The block holds 96 tubes of 0.2 mL and passes heat between them and four Peltier modules below, from 4 to 100 °C. Tubes stand in 8 x 12 holes at 9 mm pitch, taper at 17 degrees included and need a 5.6 mm mouth 11.5 mm above the underside; their tips come down to 2 mm above it. The modules, 48 x 35 mm, are centred at (±27, ±18) from the middle, and an M4 screw through each one's centre pulls with 1,100 N and reaches 6.7 mm into the block. A probe of 1.8 x 10 mm with its leads must sit in the underside near the centre. The lid presses down with 275 N, the deck's opening is 116 x 80 mm with a soft seal round the block, and the heat capacity must stay below 130 J/K. We make 3,000 a year.

Heat capacity decides the shape. A solid block of this size, with its wells, would hold about 195 J/K, so I mill away the metal between the wells. A 3.5 mm base spreads the heat, and a 7 mm pillar stands round each well, with 0.7 mm of wall at the mouth. That comes to about 122 g, or 110 J/K. The plan is 110 x 74 mm, 3 mm inside the opening all round for the seal.

The wells are 10 mm deep. Their cone ends in a 3 mm bore, which leaves 0.5 mm under the tube's tip, so the tube seats on its taper.

Each screw gets a boss between four pillars, full height, with 8 mm of M4 thread. The pull then acts at the middle of its module and bends the base far less than screws at the block's ends would.

The probe lies in a groove 2 mm wide and deep, set 1 mm off centre. It passes the nearest wells with 1 mm of metal between. The block is milled from 6061-T6.

CAD program (CadQuery, mm):

```python
"""Sample block."""

import math
import cadquery as cq

BLOCK_W, BLOCK_L, BLOCK_R, BLOCK_BASE, BLOCK_H, PILLAR_D = 110, 74, 5, 3.5, 11.5, 7
PITCH, COLUMNS, ROWS, WELL_D, WELL_DEPTH, WELL_ANGLE = 9, 12, 8, 5.6, 10, 17  # 0.2 mL PCR tubes on the ANSI/SLAS 4 grid
WELL_FLOOR = 3  # clear of the tube's tip
BLOCK_SCREWS = [(x * PITCH, y * PITCH) for x in (-3, 3) for y in (-2, 2)]  # one through the middle of each module
BLOCK_TAP = 8
PROBE_X = 1
PROBE_GROOVE = 2
PROBE_Y = (-5, 30)

CONE_DEPTH = (WELL_D - WELL_FLOOR) / 2 / math.tan(math.radians(WELL_ANGLE / 2))

wells = [
    ((i - (COLUMNS - 1) / 2) * PITCH, (j - (ROWS - 1) / 2) * PITCH)
    for i in range(COLUMNS)
    for j in range(ROWS)
]
pillars = [p for p in wells if all(math.dist(p, s) > PITCH for s in BLOCK_SCREWS)]

# a boss between four pillars for each screw
half = PITCH / 2
neck = (PITCH - PILLAR_D) / 2
corner = half + PILLAR_D / 2 * math.sqrt(0.5)
boss = (
    cq.Workplane("XY")
    .workplane(offset=BLOCK_BASE)
    .moveTo(-neck, half)
    .threePointArc((0, half - neck), (neck, half))
    .threePointArc((corner, corner), (half, neck))
    .threePointArc((half - neck, 0), (half, -neck))
    .threePointArc((corner, -corner), (neck, -half))
    .threePointArc((0, neck - half), (-neck, -half))
    .threePointArc((-corner, -corner), (-half, -neck))
    .threePointArc((neck - half, 0), (-half, neck))
    .threePointArc((-corner, corner), (-neck, half))
    .close()
    .extrude(BLOCK_H - BLOCK_BASE)
)

well = (
    cq.Workplane("XZ")
    .polyline([
        (0, -WELL_DEPTH),
        (WELL_FLOOR / 2, -WELL_DEPTH),
        (WELL_FLOOR / 2, -CONE_DEPTH),
        (WELL_D / 2, 0),
        (0, 0),
    ])
    .close()
    .revolve(360, (0, 0), (0, 1))
    .val()
)

block = (
    cq.Workplane("XY")
    .rect(BLOCK_W, BLOCK_L)
    .extrude(BLOCK_BASE)
    .edges("|Z")
    .fillet(BLOCK_R)
    .union(
        cq.Workplane("XY")
        .workplane(offset=BLOCK_BASE)
        .pushPoints(pillars)
        .circle(PILLAR_D / 2)
        .extrude(BLOCK_H - BLOCK_BASE)
    )
)
for x, y in BLOCK_SCREWS:
    block = block.union(boss.translate((x, y, 0)))

block = block.cut(
    cq.Workplane("XY", origin=(0, 0, BLOCK_H))
    .pushPoints(wells)
    .eachpoint(lambda loc: well.moved(loc))
)
block = block.cut(cq.Workplane("XY").pushPoints(BLOCK_SCREWS).circle(4 / 2).extrude(BLOCK_TAP))
block = block.cut(cq.Workplane("XY").pushPoints(BLOCK_SCREWS).circle(3.3 / 2).extrude(BLOCK_TAP + 1.5))
block = block.cut(
    cq.Workplane("XY")
    .pushPoints([(PROBE_X, sum(PROBE_Y) / 2)])
    .slot2D(PROBE_Y[1] - PROBE_Y[0] + PROBE_GROOVE, PROBE_GROOVE, 90)
    .extrude(PROBE_GROOVE)
)

result = block
```
